This part gives a handheld field instrument its 21 main keys, pressed in work gloves. It lies between a circuit board and the front of the case.

Datum: board face Z = 0; centre of the arrow group X = Y = 0; mm.

- Case inner face at Z 4, outer face at Z 8.5.
- Case holes: a round one, Ø13.4, at the centre; four ring segments from R8.7 to R18.7, split on the diagonals; four corner holes filling a 38.6 x 48.2 field outside R20.7, split at X 0. All these splits are 2 mm wide.
- Twelve digit holes 11.5 x 10.3, three across and four down, pitch 13.5 x 12.3, centred at Y −49.7.
- Room for the part on the board: X −23.5 to 21.5, between the board's edges, and Y −77 to 28.5, between screw bosses.
- Under each key's middle the board has two contacts, to be bridged by a bought carbon pill, Ø3.5 x 0.5.
- Travel 0.8 to 1.5 mm at 1.5 to 3 N, with a clear snap.
- Keep dust out of the case through the holes.
- 0 to 50 °C; 4,000 a year.

One silicone mat of about 40 Shore A, compression moulded over the pills, replaces 21 caps and springs and closes every hole.

Each key stands on a slanted web about 0.5 mm thick, which buckles and gives the snap. The force should be 2 to 3 N, to be tested on first samples. The pill hangs 1 mm above the board, so the board itself ends the travel.

Keys are 0.3 mm smaller than their holes all round, which leaves 2.6 mm between neighbours. Each web spreads 1.15 mm outward, so 0.3 mm remains between two webs at the base.

Key tops stand 1.6 mm above the case and are still 0.6 mm proud when pressed. Their edges are rounded by 0.7 mm.

A rim 4.5 mm high runs round the mat in the 4 mm space. Squeezed by 0.5 mm, it seals against the case. Three grooves 0.25 mm deep under the mat let air escape from below the keys.

The model, in FreeCAD:

```python
"""Keypad.

X and Y count from the case's origin: the centre of the arrow group lies at X 93, Y 25.3.
Z = 0 is the board's face; FACE, BEZEL, INSIDE and KEYS_Z (that face) are heights above the case's seam.
"""

import math
import FreeCAD as App
import Part
from FreeCAD import Vector

WALL = 2.5
FACE = 33
BEZEL = 35
INSIDE = FACE - WALL
PAD_X, PAD_Y, PAD_L, PAD_H, KEY_GAP, ENTER_R, RING_R = 93, 25.3, 38, 47.6, 2.6, 6.4, 18.4
DIGIT_Y, DIGIT_L, DIGIT_H, DIGIT_PITCH = -24.4, 10.9, 9.7, (13.5, 12.3)
KEY_TRAVEL = 1
WEB_T = 0.56
WEB_W = 1.15
WEB_H = 2.6
MAT_T = 0.8
RIM_SQUEEZE = 0.5
PILL_D, PILL_T = 3.5, 0.5
KEYS_Z = 26.5


def line(a, b):
    return Part.LineSegment(a, b).toShape()


def arc(a, b, c):
    return Part.Arc(a, b, c).toShape()


def round_upright(solid, radius):
    """Fillet the vertical edges of a prism."""
    return solid.makeFillet(radius, [e for e in solid.Edges if e.BoundBox.ZLength > 0.1])


def top_face(solid):
    return max(solid.Faces, key=lambda f: f.CenterOfMass.z)


def right_keys(z0, z1, grow=0):
    """Enter, four arrows, four corner keys and twelve digits, from z0 up to z1."""
    high = z1 - z0
    up = Vector(0, 0, high)
    half_gap = KEY_GAP / 2 - grow
    pad = Vector(PAD_X, PAD_Y, z0)
    keys = [Part.makeCylinder(ENTER_R + grow, high, pad)]

    inner, outer = ENTER_R + KEY_GAP - grow, RING_R + grow
    a = math.pi / 4 - math.asin(half_gap / inner)
    b = math.pi / 4 - math.asin(half_gap / outer)
    xi, yi = inner * math.cos(a), inner * math.sin(a)
    xo, yo = outer * math.cos(b), outer * math.sin(b)
    for k in range(4):
        turn = App.Rotation(Vector(0, 0, 1), 90 * k)
        p = [
            pad + turn.multVec(Vector(x, y, 0))
            for x, y in ((xi, -yi), (xo, -yo), (outer, 0), (xo, yo), (xi, yi), (inner, 0))
        ]
        outline = Part.Wire([line(p[0], p[1]), arc(p[1], p[2], p[3]), line(p[3], p[4]), arc(p[4], p[5], p[0])])
        keys.append(round_upright(Part.Face(outline).extrude(up), 1.2 + grow))

    r = RING_R + KEY_GAP - grow
    x, y = PAD_L / 2 + grow, PAD_H / 2 + grow
    low, side = math.sqrt(r**2 - half_gap**2), math.sqrt(r**2 - x**2)
    mid = (math.atan2(low, half_gap) + math.atan2(side, x)) / 2
    for sx, sy in ((1, 1), (-1, 1), (-1, -1), (1, -1)):
        p = [
            pad + Vector(sx * u, sy * v, 0)
            for u, v in (
                (x, side),
                (x, y),
                (half_gap, y),
                (half_gap, low),
                (r * math.cos(mid), r * math.sin(mid)),
            )
        ]
        outline = Part.Wire([line(p[0], p[1]), line(p[1], p[2]), line(p[2], p[3]), arc(p[3], p[4], p[0])])
        keys.append(round_upright(Part.Face(outline).extrude(up), 0.9 + grow))

    length, width = DIGIT_L + 2 * grow, DIGIT_H + 2 * grow
    for i in range(3):
        for j in range(4):
            corner = Vector(
                PAD_X + (i - 1) * DIGIT_PITCH[0] - length / 2,
                DIGIT_Y + (j - 1.5) * DIGIT_PITCH[1] - width / 2,
                z0,
            )
            keys.append(round_upright(Part.makeBox(length, width, high, corner), 1.5 + grow))
    return keys


def webs(inset=0):
    """The slanted webs under the keys, as solids; with an inset, the room in them."""
    solids = []
    for key in right_keys(MAT_T, MAT_T + WEB_H, -inset):
        high = top_face(key).OuterWire
        low = high.makeOffset2D(WEB_W, join=2).Wires[0]
        low.translate(Vector(0, 0, -WEB_H))
        slant = Part.makeLoft([high, low], True, True)
        foot = Part.Face(low).extrude(Vector(0, 0, -MAT_T))
        solids.extend(slant.fuse(foot).Solids)
    return solids


def rounded_rect(centre, length, width, radius):
    x, y = length / 2 - radius, width / 2 - radius
    arcs = [
        Part.makeCircle(radius, centre + Vector(sx * x, sy * y, 0), Vector(0, 0, 1), 90 * k, 90 * k + 90)
        for k, (sx, sy) in enumerate(((1, 1), (-1, 1), (-1, -1), (1, -1)))
    ]
    edges = []
    for k in range(4):
        edges.append(arcs[k])
        edges.append(line(arcs[k].Vertexes[-1].Point, arcs[(k + 1) % 4].Vertexes[0].Point))
    return Part.Wire(edges)


def tapered_block(centre, length, width, radius, high, taper):
    """A rounded block that narrows upwards by the taper, in degrees."""
    s = high * math.tan(math.radians(taper))
    bottom = rounded_rect(centre, length, width, radius)
    upper = rounded_rect(centre + Vector(0, 0, high), length - 2 * s, width - 2 * s, radius - s)
    return Part.makeLoft([bottom, upper], True, True)


top = BEZEL + 1.6
keys = right_keys(MAT_T + WEB_H, top - KEYS_Z)

grooves = []
narrow = 0.25 * math.tan(math.radians(0.5))
for i in (-1, 0, 1):
    x = PAD_X + 3 + i * DIGIT_PITCH[0]
    section = Part.makePolygon([
        Vector(x - 0.5, -60, 0),
        Vector(x + 0.5, -60, 0),
        Vector(x + 0.5 - narrow, -60, 0.25),
        Vector(x - 0.5 + narrow, -60, 0.25),
        Vector(x - 0.5, -60, 0),
    ])
    grooves.append(Part.Face(section).extrude(Vector(0, 120, 0)))

box = Part.makeCompound(keys).BoundBox
middle = (box.Center.x, box.Center.y)

mat = tapered_block(
    Vector(*middle, 0), box.XLength + 5, box.YLength + 5, 2, INSIDE - KEYS_Z + RIM_SQUEEZE, 3
)
mat = mat.cut(
    tapered_block(
        Vector(*middle, MAT_T), box.XLength + 2.6, box.YLength + 2.6, 0.8, INSIDE - KEYS_Z, -3
    )
)
rounded_keys = [key.makeFillet(0.7, top_face(key).Edges) for key in keys]
mat = mat.multiFuse(webs() + rounded_keys).removeSplitter()
mat = mat.cut(webs(WEB_T)).cut(grooves)

centres = [top_face(key).CenterOfMass for key in keys]
pills = [
    Part.makeCylinder(
        PILL_D / 2,
        MAT_T + WEB_H - KEY_TRAVEL - PILL_T,
        Vector(c.x, c.y, KEY_TRAVEL + PILL_T),
    )
    for c in centres
]

result = mat.multiFuse(pills)
Part.show(result)
```
